- Carries a sponge seal inside the hinged hood of a wood crusher. The seal presses on the inner face of a fixed front wall when the hood shuts.
- Sizes are from the rotor's axis, seen from the front. The hood's shell has inside radius 349 about (0, 18), and runs straight down from there to the joint at y 0.
- The fixed wall's top edge has radius 347 about the same centre.
- The seal is a half-round strip, 20 wide and 10 high, self-adhesive; it should be squeezed to 7.
- Another lip of the hood ends at x 67; this one continues from there to the joint on the right.
- A disc of radius 300 turns beside it.
- Only the squeezed sponge loads it. Dusty. Yearly need: 300.

The seal needs a flat, continuous seat parallel to the fixed wall and 7 from it. A curved strip of 4 mm S235 plate, laser-cut and welded to the hood's shell along its outer edge, gives that without bending.

It is 30 wide. The 20 mm seal lies in the middle with 5 to spare each side, which puts the seal's outer edge 3 inside the wall's top edge, so it lands fully on the wall. The inner edge has radius 319 and passes the disc by 19 at the joint, its closest point. The strip starts at x 67, where the other lip ends, follows the arch and finishes with the straight 18 down to the joint.

The model, in CadQuery:

```python
"""Crest lip. It follows the wrapper from the hood's lip down to the joint."""

import cadquery as cq

PLATE_T = 6
SHELL_T = 4
CASE_R = 355
HOOD_RISE = 18  # straight skirt under the arch
WRAPPER_R = CASE_R - PLATE_T  # inside; this one skin is the milling chamber's wall
CREST_LIP_W = 30
LIP_X1 = 67


def arch(radius, rise):
    """A half round on a straight skirt, standing on the casing's joint."""
    return (
        cq.Workplane("XY")
        .moveTo(-radius, 0)
        .lineTo(radius, 0)
        .lineTo(radius, rise)
        .threePointArc((0, rise + radius), (-radius, rise))
        .close()
    )


lip = (
    arch(WRAPPER_R, HOOD_RISE)
    .extrude(SHELL_T)
    .cut(arch(WRAPPER_R - CREST_LIP_W, HOOD_RISE).extrude(SHELL_T))
    .intersect(
        cq.Workplane("XY", origin=(LIP_X1, 0, 0))
        .box(CASE_R - LIP_X1, 2 * CASE_R, SHELL_T, centered=False)
    )
)

result = lip
```
